Needed, 1,500 a year: a ring that fills the gap between a wheel bearing and the mounting flange, and keeps floor dust from the bearing's seal.

All positions run from the flange's face, s = 0, toward the wheel. The flange is 69.2 mm across with a flat 28.5 mm below the axis; the ring should follow that outline and cover the flange's screw holes. It slides by hand on a fixed 54.98 mm journal, which has a flat 25.9 mm below the axis from s = 0 to 3.3. A shim, 55.2 x 58.5 mm, has its near face at s = 3.10 and must keep about 0.05 mm of float.

Turning neighbours: a drum of 72 mm bore that begins at s = 1.0, and a retaining ring of 66 mm bore whose near face is at s = 2.5. Neither may be touched.

The wheel can push 223 N inboard through the shim.

The load is small: 223 N on a face of about 300 mm² is under 1 MPa. Aluminium 6061-T6 does, turned from tube, with length, outer flat and keyed bore then milled in one set-up.

The ring is 3.05 mm long, which leaves the 0.05 mm of float before the shim. It has two steps. A 69.2 mm disc, 1.8 mm thick, covers the flange and its holes. It reaches 0.8 mm into the drum with 1.4 mm of gap all round, a narrow way in for dust, and stays 0.7 mm off the retaining ring. A 58.5 mm neck goes on through that ring to the shim.

The outer flat is milled only 1.0 mm deep from the flange's side, and ends where the drum begins. Cut through the disc's full thickness, it would leave a way into the drum up to 7.5 mm high, and facing the floor. So the outline follows the flange's outside the drum, while inside it a round lip, 0.8 mm thick, keeps the gap at 1.4 mm below the flat too.

The bore is 55.1 mm, so it slides over the journal without force. A flat in it, 26 mm from the axis, meets the journal's flat and holds the outline in line with the flange's to about a degree. The corners of the flat have a 3 mm radius, which an end mill can cut.

The part in CadQuery (millimetres):

```python
"""Bearing shield.

It is built along Z from its end at the shim, z = 0, to the flange's face, z = 3.05, so s = 3.05 - z. -Y is down.
A name that ends in _AT is a station on the axis, measured from the flange's far face (s = -5), minus toward the wheel.
"""

import cadquery as cq

EDGE = 0.3
WHEEL_AT = -40.5
WEB = 6.5
DRUM_WALL = 5.5
DRUM_STEP = 2
WHEEL_BEARING = (55, 72, 9)                 # 6811-2RS C3, two of them ring against ring: bore, outside, width
ABUT_D, SHIELD_BORE = 58.5, 55.1            # what bears on the inner rings; the shield slides onto the journal
SHIELD_FLAT, SHIELD_CORNER = 26, 3          # a flat in the shield's bore keeps its outline in line with the flange's
SPACER_T = 0.4
FLOAT = 0.05
FLANGE_D, FLANGE_T, FLAT = 69.2, 5, 28.5
SHIELD_T, FLAT_L = 1.8, 1                   # the outer flat ends where the drum begins; the round lip past it keeps dust out
DRUM_AT = WHEEL_AT + WEB
FLOOR_AT = DRUM_AT + DRUM_WALL
OUTER_BEARING_AT = FLOOR_AT + DRUM_STEP
INNER_BEARING_AT = OUTER_BEARING_AT + WHEEL_BEARING[2]
SPACER_AT = INNER_BEARING_AT + WHEEL_BEARING[2]
SHIELD_AT = SPACER_AT + SPACER_T + FLOAT
SHIELD_L = -FLANGE_T - SHIELD_AT


def below_flat(z, length, flat=FLAT):
    return (
        cq.Workplane("XY", origin=(0, 0, z))
        .center(0, -flat - FLANGE_D / 2)
        .rect(FLANGE_D, FLANGE_D)
        .extrude(length)
    )


neck = SHIELD_L - SHIELD_T
flange = (
    cq.Workplane("XY", origin=(0, 0, neck))
    .circle(FLANGE_D / 2)
    .extrude(SHIELD_T)
    .faces("<Z")
    .edges()
    .chamfer(EDGE)
)
bore = (
    cq.Workplane("XY")
    .circle(SHIELD_BORE / 2)
    .extrude(SHIELD_L)
    .cut(below_flat(0, SHIELD_L, SHIELD_FLAT))
    .edges("|Z")
    .edges("<Y")
    .fillet(SHIELD_CORNER)
)
shield = (
    cq.Workplane("XY")
    .circle(ABUT_D / 2)
    .extrude(neck)
    .union(flange)
    .cut(below_flat(SHIELD_L - FLAT_L, FLAT_L))
    .cut(bore)
)

result = shield
```
